- Lifts one edge of a circuit board off its conveyor belt and presses it against fixed lips above.
- Datum: the conveyor rail's inner face, and the underside of a board lying on the belt.
- Belt and its ledge take the first 3.5 mm from the rail. Only the board's outer 5 mm may be touched. Parts hang up to 6 mm below the board further in.
- Lips: three, at 0 and ±130 mm along the rail, reaching 5 mm from it, their undersides 5.1 mm up.
- Lifting table of a bought air cylinder: 40 mm wide, front face 8.8 mm from the rail, two 3.4 mm through holes 28 mm apart, 17.4 mm down when lowered. It rises up to 10 mm with 78 N.
- Lowered, the bar must leave passing boards free.
- Boards are 1.6 mm thick and 90 to 350 mm long.
- 600 a year.

Between the belt's ledge at 3.5 mm and the edge zone's limit at 5 mm there is room for only a thin blade, yet the bar must be stiff over the lips' span. So it is a 5 mm flat bar with its top thinned to 1.2 mm, standing 3.8 to 5 mm from the rail. The thin part is 7 mm deep, which clears 6 mm parts under the board.

It is sawn from 6061-T6 flat bar, milled along the top and tumbled. It is 280 mm long and so passes the middles of the outer lips, and 19 mm high. If each lip takes 26 N, the ends bend by 26 x 116³ / (3 x 69,000 x 1,419) = 0.14 mm.

Two M3 threads, 28 mm apart, let the screws come through the table from behind. Lowered, the top lies 3.9 mm under passing boards. It meets a board after 3.9 mm and clamps it after 7.4 mm, within the cylinder's 10.

CAD program (FreeCAD, mm):

```python
"""Clamp bar, lowered. y counts from the rail's inner face, z from the machine's floor; the underside of a board on the belt lies at z = 898.4."""

import FreeCAD as App
import Part
from FreeCAD import Vector

BACK = Vector(0, 1, 0)


def grid(xs, ys, zs):
    """Every point that has one of the given x, y and z."""
    xs, ys, zs = (v if isinstance(v, (list, tuple)) else [v] for v in (xs, ys, zs))
    return [Vector(x, y, z) for x in xs for y in ys for z in zs]


def both(half, middle=0):
    return middle - half, middle + half


LIP_REACH = 5
LIFTER_Y, LIFTER_LOW, LAND = (3.8, 8.8), 875.5, 7  # the clamp bar rises under the lips; for so far down it keeps within SMEMA's 5 mm edge zone
CYLINDER_PLATE_HOLES = grid(both(14), 0, 881)
CLAMP_TOP = 894.5


def block(xs, ys, zs):
    size = [abs(b - a) for a, b in (xs, ys, zs)]
    return Part.makeBox(*size, Vector(min(xs), min(ys), min(zs)))


def rod(points, way, d, span):
    """Cylinders at the points, over span along way."""
    return [Part.makeCylinder(d / 2, abs(span[1] - span[0]), p + way * min(span), way) for p in points]


def make_clamp_bar():
    bar = block(both(140), LIFTER_Y, (LIFTER_LOW, CLAMP_TOP))
    bar = bar.cut(block(both(140), (LIP_REACH, LIFTER_Y[1]), (CLAMP_TOP - LAND, CLAMP_TOP)))
    return bar.cut(rod(CYLINDER_PLATE_HOLES, BACK, 3, LIFTER_Y)).removeSplitter()


result = make_clamp_bar()
Part.show(result)
```
